An antenna mast of 20 mm square aluminium tube has to stand upright on the front end of a field robot's steel rail, which is 38.1 mm square and must not be drilled. With the datum on the rail's top where the mast's axis meets it (x forward, z up, mm), the rail ends at x 48 and is free back to x -50; the mast's foot is at z 6, and two M5 bolts cross it along x at z 18 and 38, each in an 8 mm sleeve that comes from behind and ends on the mast's front wall. A branch may drag at the antenna with 50 N, 429 mm up, in any direction and weather. We build 150 robots a year.

As the rail can't be drilled, the foot slides over its end as a sleeve, 62 mm long, with 0.8 mm of play. An M6 screw in a metal insert takes up that play across the rail: it bears on the rail from the right, where the wall is 7.6 mm thick, against 6.4 on the left.

The play in height would let a drag along the rail tip the foot by 0.8 mm in 62, which is 0.7°, or 5.5 mm at the antenna. So a second such screw, from below at x 14, presses the rail against the sleeve's top. Its insert is 8 mm long and would reach the rail through a floor of 6 mm, so the floor has 7.6. Along the rail, the branch loads that screw with 50 × 0.43 / 0.03, about 700 N. Across the rail it loads both screws more: the rail's corners are rounded by 7 mm, so the foot tips over edges only 12 mm from each screw's line, and each screw bears 50 × 0.46 / (2 × 0.012), about 960 N. Round a 7 mm insert, 7.6 mm deep, the nylon then sees under 6 MPa of shear.

On top stands a socket, 44 mm high with 6 mm walls. The branch bends it with 50 × 0.42 = 21 N m; its section of 32.4 mm square round a 20.4 mm hole has about 4.8 cm³, so the nylon sees under 5 MPa, and at worst about 7, beside the bolt holes with a pull along a diagonal.

The front wall has holes for the bolts alone, and the rear wall has 8.6 mm holes that let the sleeves through. The bolts thus draw the mast against the front wall and squeeze neither the tube nor the socket. Sleeve and socket in one piece, 150 a year, suit sintering from PA12 powder, without a mould.

The model, in build123d:

```python
"""Mast foot. A socket for the mast, on a sleeve for the rail; the bolts draw the mast against the socket's front wall."""

from build123d import *

BAR = 38.1
RAIL_Z = 558
RAIL_TOP = RAIL_Z + BAR
CLEAR = {3: 3.4, 3.5: 4, 4: 4.5, 5: 5.5, 6: 6.6, 8: 9}
SLEEVE_PROUD, SLEEVE_ROOM = 0.5, 0.3  # sleeves pass through one wall of a hollow section, so that a bolt clamps only the other
MAST = 20
MAST_WALL = 2
MAST_BOLTS = (614, 634)
MAST_SOCKET_H = 44
SLEEVE_WALL, SLEEVE_BOSS, SLEEVE_PLAY = 6, 8, 0.4
SLEEVE_FLOOR = SLEEVE_BOSS - SLEEVE_PLAY  # as thick as the right wall, as each holds an insert
FRONT_MAST_GRIP = MAST + SLEEVE_PLAY + SLEEVE_WALL + SLEEVE_PROUD
FRONT_MAST_SLEEVE = (8, 1, FRONT_MAST_GRIP - MAST_WALL)
DOWN = (Align.CENTER, Align.CENTER, Align.MAX)


def facing(at, way):
    """A place at a point, with its z along a direction."""
    return Plane(origin=at, z_dir=way).location


def outline(points, plane=Plane.XY):
    """A sketch of a polygon; a third number rounds that corner."""
    area = sum(a[0] * b[1] - b[0] * a[1] for a, b in zip(points, points[1:] + points[:1]))
    with BuildSketch(plane) as sketch:
        Polygon(*[p[:2] for p in (points if area > 0 else points[::-1])], align=None)
        for p in points:
            if len(p) > 2:
                fillet(sketch.vertices().sort_by_distance((p[0], p[1], 0))[0], p[2])
    return sketch.sketch


def rounded(w, h, r, plane=Plane.XY, at=(0, 0)):
    """A sketch of a rectangle with round corners."""
    with BuildSketch(plane) as sketch:
        with Locations(at):
            RectangleRounded(w, h, r)
    return sketch.sketch


def holes(places, d, depth):
    """Plain holes, from each place against its z."""
    with Locations(*places):
        Cylinder(d / 2, depth, align=DOWN, mode=Mode.SUBTRACT)


def block(x, y, z, mode=Mode.ADD):
    """A box between two values on each axis."""
    with Locations(((x[0] + x[1]) / 2, (y[0] + y[1]) / 2, (z[0] + z[1]) / 2)):
        Box(abs(x[1] - x[0]), abs(y[1] - y[0]), abs(z[1] - z[0]), mode=mode)


SLEEVE = BAR + 2 * SLEEVE_PLAY
FOOT_BOLT_PLACES = [facing((MAST / 2 + SLEEVE_WALL, 0, z - RAIL_TOP), (1, 0, 0)) for z in MAST_BOLTS]


def rail_sleeve(x0, x1, bolt_x):
    """Slides over a rail's end; screws in inserts on its right side and in its floor bear on the rail. The origin lies on the rail's top."""
    half = SLEEVE / 2
    extrude(outline([(-half - SLEEVE_BOSS, -SLEEVE - SLEEVE_FLOOR, 3), (half + SLEEVE_WALL, -SLEEVE - SLEEVE_FLOOR, 3), (half + SLEEVE_WALL, SLEEVE_WALL, 3), (-half - SLEEVE_BOSS, SLEEVE_WALL, 3)],
                    Plane.YZ.offset(x0)), amount=x1 - x0)
    extrude(rounded(SLEEVE, SLEEVE, 5, Plane.YZ.offset(x0), (-SLEEVE_PLAY, -half)), amount=x1 - x0, mode=Mode.SUBTRACT)
    holes([sleeve_screw(bolt_x), floor_screw(bolt_x)], 7, SLEEVE_BOSS)


def sleeve_screw(x):
    return facing((x, -SLEEVE / 2 - SLEEVE_BOSS, -BAR / 2), (0, -1, 0))


def floor_screw(x):
    return facing((x, 0, -SLEEVE - SLEEVE_FLOOR), (0, 0, -1))


half, top = MAST / 2, SLEEVE_WALL + MAST_SOCKET_H
back, side = -half - SLEEVE_PLAY, half + SLEEVE_PLAY / 2
with BuildPart() as foot:
    rail_sleeve(back - SLEEVE_WALL, 46, 14)
    extrude(rounded(half - back + 2 * SLEEVE_WALL, 2 * (side + SLEEVE_WALL), 3, Plane.XY.offset(SLEEVE_WALL), ((half + back) / 2, 0)), amount=MAST_SOCKET_H)
    block((back, half), (-side, side), (SLEEVE_WALL, top), Mode.SUBTRACT)
    holes(FOOT_BOLT_PLACES, CLEAR[5], SLEEVE_WALL)
    holes([place * Pos(0, 0, -SLEEVE_WALL - MAST) for place in FOOT_BOLT_PLACES], FRONT_MAST_SLEEVE[0] + 2 * SLEEVE_ROOM, MAST)

result = foot.part
```
